- A stepper motor lies beside an electric slide. This part keeps hands and settling dust off it, and pulls off without tools.
- Datum (mm): x backward from the motor plate's front face, where a wall stops the cover; y outward and z up from the motor's axis.
- Plate: 57.7 square with corners rounded to radius 4, 8 thick; top and bottom edges are recessed 1 deep over the first 3 of x.
- Motor: 56.4 square with corners bevelled 4 x 45° to x 64, then a 46 diameter encoder to x 84.
- On the +y side, in place before the cover slides on along x: a cable anchor 16 wide, x 0 to 33, on a pad of the plate that rises to y 29.5; a cable outlet 13 wide, x 66 to 80, reaching y 36.6; a rubber grommet from x 33.5, with dovetail flanks 16 wide outside and 18 inside at x 84, widening 0.5° a side toward the front.
- Room: y down to −31, z ±34.
- Load: handling only.
- Halls at 5 to 40 °C, plus motor heat. 5,000 a year.

Since the cover goes on along the motor's axis, past an outlet that sticks out sideways, it is a five-sided box with one slot running back from its mouth. The slot's flanks are dovetailed, wider inside, so the grommet cannot fall out.

I mould it in PC-ABS, which is tough enough for snap tongues. The wall is an even 1.3 mm and all sides draw toward the mouth with 0.5 degrees of draft. The inside is 58 mm square at the mouth, 0.15 mm clear of the plate on each side, and still 0.2 mm clear at the motor's rear edge.

Slits 15 mm long free a tongue above and below. Each carries a barb 16 mm wide that hooks 0.45 mm deep into the plate's recess. Bending the tongue that far strains it 1.5 × 1.3 × 0.45 / 12.5² = about 0.6%. The catch slopes at 45 degrees, so a firm pull cams it out of the recess; the same slope lets the barb off the mould's core without a slide.

The model, in build123d:

```python
"""Motor cover. Its mouth is at x = 0 and x runs forward, so the brief's x 84 is -84 here; y and z are the brief's."""

import math
from build123d import *

MOULD_DRAFT = 0.5


def rectangle(u0, u1, v0, v1, r=0):
    return [(u0, v0, r), (u1, v0, r), (u1, v1, r), (u0, v1, r)]


def slope(degrees):
    return math.tan(math.radians(degrees))


PLATE_W = 57.7
CATCH_L = 3
HOOD_W, HOOD_L, HOOD_R, HOOD_WALL = 60.6, 95.5, 5, 1.3
SLIT_PITCH, SLIT_L, SLIT_W = 24, 15, 1
BARB_W, BARB_H = 16, 0.6
GROMMET_X = (-85, -33.5)
GROMMET_H = 18
DOVETAIL = 1


def outline(corners):
    with BuildSketch() as flat:
        with BuildLine():
            FilletPolyline(*[c[:2] for c in corners], radius=[c[2] for c in corners], close=True)
        make_face()
    return flat.face()


def prism(face, start, end, draft=0):
    """A section in y and z, drawn along x from start to end and narrowing by the draft."""
    face = Plane.YZ.offset(start) * face
    with BuildPart() as bar:
        extrude(face if end > start else -face, abs(end - start), taper=draft)
    return bar.part


def hood_box(wall):
    half = HOOD_W / 2 - wall
    with BuildPart() as box:
        add(prism(outline(rectangle(-half, half, -half, half)), 0, wall - HOOD_L, MOULD_DRAFT))
        fillet([e for e in box.edges() if e.center().X < -1], HOOD_R - wall)
    return box.part


def on_hood_side():
    """The cover's drafted outer side: origin at its mouth, y outward."""
    return Pos(0, HOOD_W / 2) * Rot(0, 0, MOULD_DRAFT)


def hood_slot():
    """The dovetailed slot in which the grommet slides, from the cover's outer side."""
    half = GROMMET_H / 2 - DOVETAIL
    with BuildPart() as slot:
        for x, wider in ((GROMMET_X[0] + DOVETAIL, 0), (0, -GROMMET_X[0] * slope(MOULD_DRAFT))):
            with BuildSketch(Plane.YZ.offset(x)):
                Polygon((0, -half - wider), (0, half + wider), (-HOOD_WALL, half + wider + DOVETAIL), (-HOOD_WALL, -half - wider - DOVETAIL), align=None)
        loft(ruled=True)
    return slot.part


def hood_slits():
    """Two slits free a snap tongue above and below."""
    mouth = SLIT_W / 2 + SLIT_L * slope(MOULD_DRAFT)
    with BuildPart() as slits:
        with BuildSketch():
            for y in (-SLIT_PITCH / 2, SLIT_PITCH / 2):
                add(outline([(0, y - mouth, 0), (0, y + mouth, 0), (-SLIT_L, y + SLIT_W / 2, 0.4), (-SLIT_L, y - SLIT_W / 2, 0.4)]))
        extrude(amount=HOOD_W / 2, both=True)
    return slits.part


inner = HOOD_W / 2 - HOOD_WALL
root, tip = PLATE_W / 2 - inner - CATCH_L, inner - BARB_H
with BuildPart() as cover:
    add(hood_box(0))
    add(hood_box(HOOD_WALL), mode=Mode.SUBTRACT)
    add(on_hood_side() * hood_slot(), mode=Mode.SUBTRACT)
    add(hood_slits(), mode=Mode.SUBTRACT)
    with BuildSketch(Plane.XZ):  # barbs: a lead-in, and a 45 degree catch that cams the tongue off the core and off the plate
        Polygon((0, inner), (0, inner + 0.5), (root - 0.5, inner + 0.5), (root + BARB_H, tip), (root + BARB_H + 0.5, tip), align=None)
        mirror(about=Plane.XZ)
    extrude(amount=BARB_W / 2, both=True)

result = cover.part
```
